A pump rotor carries three rollers on steel pins. The pins are fixed in its disc at one end only; this part must hold their other ends, or they would splay under load.

Take the rotor's axis and the shoulder on its hub as datum. Above the shoulder the hub is 10 mm across and 2.5 mm high; below, it is 11.6 mm at its foot, slightly tapered. The pins are 3 mm in diameter, 12 mm from the axis, 120° apart, and stand 2 mm above the shoulder. The rollers end 0.2 mm below it. A fixed cover lies 3 mm above the shoulder, with a rim of 18 mm inside radius hanging from it.

Each roller pushes its pin with up to 40 N, shared by both ends, at 230 rpm. It runs dry, near greased pins. We build 3,000 pumps a year.

Half of 40 N at each pin is a light load, so a flat moulded plate will do. Acetal grips a pressed pin without cracking and doesn't mind grease.

The plate is 2.5 mm thick, level with the top of the hub and 0.5 mm under the cover. The pins enter it by 2 mm: 20 N over 3 × 2 mm is 3.3 MPa.

The pin holes are 2.92 mm, a press fit that also keeps the cap on. The centre hole is 10.1 mm, free on the hub, so the three pins alone place the cap and nothing fights them. It is pressed down until it meets the shoulder, which keeps the rollers free.

Round each pin is a lobe of 4.8 mm radius, leaving 3.3 mm of wall. The lobes reach 16.8 mm from the axis, over 1 mm inside the cover's rim.

The part in FreeCAD (millimetres):

```python
"""Rotor cap. Pressed down to the hub's shoulder, it holds the upper ends of the roller pins."""

import math
import FreeCAD as App
import Part
from FreeCAD import Vector


def clock(radius, degrees):
    """A place on a circle round the rotor's axis, counted from +Y toward +X."""
    return Vector(radius * math.sin(math.radians(degrees)), radius * math.cos(math.radians(degrees)), 0)


WALL = 2.5
ROLLER_PIN_D = 3
ROLLER_AT = 12
ROLLERS = [clock(ROLLER_AT, 120 * k) for k in range(3)]

DISC_R = ROLLER_AT - 2
LOBE_R = 4.8
# half the angle that a lobe takes up on the disc's rim
HALF = math.degrees(math.acos((DISC_R**2 + ROLLER_AT**2 - LOBE_R**2) / (2 * DISC_R * ROLLER_AT)))

outline = []
for k in range(3):
    at = 120 * k
    start = clock(DISC_R, at - HALF)
    end = clock(DISC_R, at + HALF)
    following = clock(DISC_R, at + 120 - HALF)
    outline.append(Part.Arc(start, clock(ROLLER_AT + LOBE_R, at), end).toShape())
    outline.append(Part.Arc(end, clock(DISC_R, at + 60), following).toShape())

cap = Part.Face(Part.Wire(outline)).extrude(Vector(0, 0, WALL))

holes = [Part.makeCylinder((ROLLER_PIN_D - 0.08) / 2, WALL, p) for p in ROLLERS]
holes.append(Part.makeCylinder(5.05, WALL))
cap = cap.cut(holes)

result = cap
Part.show(result)
```
